A driverless vehicle has a welded chassis of two levels: a tray whose top is 96 mm above the floor and a top plate whose underside is at 190 mm. This part joins them across the vehicle. y is measured from the centreline.

- Two lengthwise plates, 5 mm thick and centred at y = ±197.5, cross it. Each is slotted from its top edge down to a height of 143.
- Two cable looms pass through in grommets made for 56 mm holes, at y = ±130, height 140.
- At the middle, a battery plug 60 mm wide, at heights 153 to 177, and its leads need a way through, open at the top.
- A lifting frame above presses down with up to 5.5 kN, half at each of y = ±301.
- It may reach y = ±305.
- Indoor use; 300 a year.

The part is a flat wall with holes, so I laser cut it from 5 mm S235, which welds to tray and top plate.

It is 94 mm high and fills the space between them. Slots 5.2 mm wide run from the bottom edge up to 143, so it drops over the lengthwise plates and locates itself before welding.

Half the load, 2.75 kN, acts about 101 mm outside a slot, where only the upper 47 mm of web is left. Alone, that strip would see 2,750 × 101 / 1,841 = 150 MPa. The welded plates above and below lower this.

The ends stop at ±290. The loom holes leave 16 mm of steel below and 22 mm above. The notch for the plug is 120 mm wide and goes down to 145, with 10 mm corner radii, which leaves 8 mm under the plug. Two further holes of 36 mm sit at ±245.

CAD program (build123d, mm):

```python
"""Cross web."""

from build123d import *

BOTH = (1, -1)
PLATE = 5
TRAY_Z = 96
TOP_Z = 195
UNDER_TOP = TOP_Z - PLATE
WEB_Y = 200
CROSS_Y = 290
LOOM_Y, LOOM_Z, LOOM_HOLE = 130, 140, 56


def outline(*corners):
    """A closed outline through corners (x, y) or (x, y, radius)."""
    with BuildSketch() as shape:
        Polygon(*[c[:2] for c in corners], align=None)
        for c in corners:
            if len(c) > 2:
                fillet(shape.vertices().sort_by_distance((c[0], c[1], 0))[0], c[2])
    return shape.sketch


middle = (TRAY_Z + UNDER_TOP) / 2
with BuildPart() as web:
    with BuildSketch(Plane.YZ):
        add(outline((-CROSS_Y, TRAY_Z), (CROSS_Y, TRAY_Z), (CROSS_Y, UNDER_TOP), (60, UNDER_TOP), (60, 145, 10), (-60, 145, 10), (-60, UNDER_TOP), (-CROSS_Y, UNDER_TOP)))
        with Locations(*[(s * (WEB_Y - PLATE / 2), middle) for s in BOTH]):
            Rectangle(PLATE + 0.2, TRAY_Z, align=(Align.CENTER, Align.MAX), mode=Mode.SUBTRACT)
        with Locations(*[(s * LOOM_Y, LOOM_Z) for s in BOTH]):
            Circle(LOOM_HOLE / 2, mode=Mode.SUBTRACT)
        with Locations(*[(s * 245, LOOM_Z) for s in BOTH]):
            Circle(18, mode=Mode.SUBTRACT)
    extrude(amount=PLATE / 2, both=True)

result = web.part
```
